The two driven wheels of a 9.5 kg robotic mower need tyres that grip wet grass on a 35 per cent slope, 60,000 a year. The glass-filled nylon rim is 193 mm across and 41 mm wide, with a step in its outer face, 3 mm deep, from 169 mm diameter out to the rim, and 13 ribs 3 mm wide that stand about 1.5 mm proud along 36 mm of its width. The axle runs 110 mm above the ground in an arch of 125.5 mm radius, each wheel carries about 31 N and up to 6 N m, and mud must fall out by itself.

Grip on wet grass comes from lugs that press into the turf, so most of the height goes into them: a band about 4 mm thick and lugs 9.5 mm high, up to 220 mm diameter. That leaves 15.5 mm to the arch.

There are 26 lugs in each of two rows, staggered by half a pitch. One row alone would let the wheel sink 0.5 mm between lugs 26.6 mm apart; with the stagger it is under 0.1 mm. Each lug tapers from about 13 mm at its root to 5 mm at its tip, so the gaps widen outward and mud can drop out.

TPU resists wear and is moulded straight onto the rim. The 13 ribs lock it: 6 N m at 97 mm radius is 62 N, or 5 N a rib. A lip fills the step in the face and keeps the tyre from sliding inward. Nothing in the shape keeps it from sliding off outward, since rim and ribs narrow that way; only the bond does. So the TPU must be a grade made to bond to glass-filled nylon. A side force comes in through the lugs on the ground, not all round the rim. If the 13 by 19 mm under a single lug took one as great as the wheel's whole load of 31 N, the bond there would see 0.13 N/mm² of shear and, with the lug's tip 13.5 mm off the rim, about 0.5 N/mm² of pull at one end. The mould parts between the two rows, so each half releases its own lugs.

CAD program (CadQuery, mm):

```python
"""Tyre. Moulded over the wheel. The axle lies along z, which counts outward from the wheel's inner face."""

import math
import cadquery as cq

TYRE_R, TREAD_R, RIM_R, FACE_R = 110, 100.5, 96.5, 84.5
WHEEL_W = 42
LUGS, LUG_ROOT, LUG_TIP = 26, 13, 5  # in each of two staggered rows
RIM_KEYS = 13


def tan(degrees):
    return math.tan(math.radians(degrees))


def rib(length, thick, root, tip, draft=0.6):
    """A wall along x that stands from root to tip, thick at its tip."""
    more = 2 * abs(tip - root) * tan(draft)
    return (
        cq.Workplane("XY")
        .workplane(offset=root)
        .rect(length + more, thick + more)
        .workplane(offset=tip - root)
        .rect(length, thick)
        .loft(ruled=True)
    )


def rim_key():
    """One of the ribs that lock the tyre to the rim."""
    return rib(3, 3, 0, WHEEL_W - 6).translate((RIM_R, 0, 0))


side, middle = WHEEL_W - 4, WHEEL_W / 2
tyre = (
    cq.Workplane("XZ")
    .polyline([
        (RIM_R + 0.5, 0),
        (TREAD_R - 0.2, 0),
        (TREAD_R + 0.2, middle),
        (TREAD_R - 0.2, WHEEL_W - 2),
        (TREAD_R - 2.2, WHEEL_W),
        (FACE_R + 0.6, WHEEL_W),
        (FACE_R - 0.3, WHEEL_W - 1),
        (FACE_R, side),
        (RIM_R, side),
    ])
    .close()
    .revolve(360, (0, 0, 0), (0, 1, 0))
)

for start, way in ((0, 1), (180 / LUGS, -1)):
    root = [
        cq.Vector(TREAD_R - 1.5, s * (LUG_ROOT / 2 + 0.5), z)
        for s, z in ((-1, middle), (1, middle), (1, middle + way * 19), (-1, middle + way * 19))
    ]
    tip = [
        cq.Vector(r, s * w, z)
        for r, s, w, z in (
            (TYRE_R, -1, LUG_TIP / 2, middle),
            (TYRE_R, 1, LUG_TIP / 2, middle),
            (TYRE_R - 0.4, 1, LUG_TIP / 2 - 0.2, middle + way * 16),
            (TYRE_R - 0.4, -1, LUG_TIP / 2 - 0.2, middle + way * 16),
        )
    ]
    lug = cq.Solid.makeLoft([cq.Wire.makePolygon(root, close=True), cq.Wire.makePolygon(tip, close=True)], True)
    tyre = tyre.union(
        cq.Workplane("XY").polarArray(0, start, 360, LUGS).eachpoint(lambda loc: lug.moved(loc))
    )

key = rim_key().val()
tyre = tyre.cut(
    cq.Workplane("XY").polarArray(0, 0, 360, RIM_KEYS).eachpoint(lambda loc: key.moved(loc)).combine()
)

result = tyre
```
